Inside each folding arm of a crop-spraying drone, a 16 mm slit conduit with wires and a hose crosses the hinge, and each fold tugs at it. This part anchors the conduit in the hinge's fixed half, a metal tube of 32 mm bore. Measured outward from that tube's shoulder, six M3 screws stand round the bore at 8 mm, their tips reaching in to 14 mm from the axis to hold the part endwise; the bore is free as far as 23 mm, where the hinge's slot begins. The harness already has its plugs on when the part is fitted, so it can't be threaded through a closed ring. Damp and spray reach it; 4,000 are needed yearly.

Plugs on the harness rule out a closed ring, so this is a rubber bung with a 1 mm slit: it is opened, clipped round the conduit and pushed into the bore. EPDM stands damp and spray, and a split mould with a finned core forms bore and slit together.

It is 16 mm long, which leaves 7 mm before the hinge's slot. The bore is 16 mm, the conduit's own size. Two ribs stand 33 mm across in the 32 mm tube; pressing them in closes the slit and makes the bung grip the conduit.

Between the ribs the body is 27.6 mm across. The screw tips, at 14 mm from the axis, pass it with 0.2 mm to spare and stand between the ribs, 8 mm from either end. A pull in either direction brings a rib against six screws, so the bung's hold in the tube doesn't depend on friction. The conduit's hold in the bung does: only the squeeze keeps it from sliding through.

The part in build123d (millimetres):

```python
"""Cable clamp."""

from functools import cache
from build123d import *

ROOT_BORE = 32
CONDUIT_D = 16


def shape_on(plane, corners, radius=0):
    """A closed outline on a plane, its corners rounded if a radius is given."""
    if sum(a[0] * b[1] - a[1] * b[0] for a, b in zip(corners, corners[1:] + corners[:1])) < 0:
        corners = corners[::-1]
    with BuildSketch(plane) as outline:
        Polygon(*corners, align=None)
        if radius:
            fillet(outline.vertices(), radius)
    return outline.sketch


def turn_z(profile, mode=Mode.ADD):
    """Revolves (radius, z) about z."""
    revolve(shape_on(Plane.XZ, profile), Axis.Z, mode=mode)


def slab(x, y, z, mode=Mode.ADD):
    """A box between two values on each axis."""
    with Locations((sum(x) / 2, sum(y) / 2, sum(z) / 2)):
        Box(abs(x[1] - x[0]), abs(y[1] - y[0]), abs(z[1] - z[0]), mode=mode)


CABLE_CLAMP_L, CABLE_CLAMP_SLIT = 16, 1


@cache
def make_cable_clamp():
    """A slit rubber bung that is clipped round the finished harness. The bore of the hinge's fixed half squeezes it shut on the conduit, and that half's six screws stand between its ribs."""
    r = ROOT_BORE / 2
    ribs = [p for z in (4, CABLE_CLAMP_L - 4) for p in ((r - 2.2, z - 2.5), (r + 0.5, z - 1), (r + 0.5, z + 1), (r - 2.2, z + 2.5))]
    with BuildPart() as clamp:
        turn_z([(CONDUIT_D / 2, 0), (r - 2.2, 0), *ribs, (r - 2.2, CABLE_CLAMP_L), (CONDUIT_D / 2, CABLE_CLAMP_L)])
        slab((0, ROOT_BORE), (-CABLE_CLAMP_SLIT / 2, CABLE_CLAMP_SLIT / 2), (0, CABLE_CLAMP_L), Mode.SUBTRACT)
    return clamp.part


result = make_cable_clamp()
```
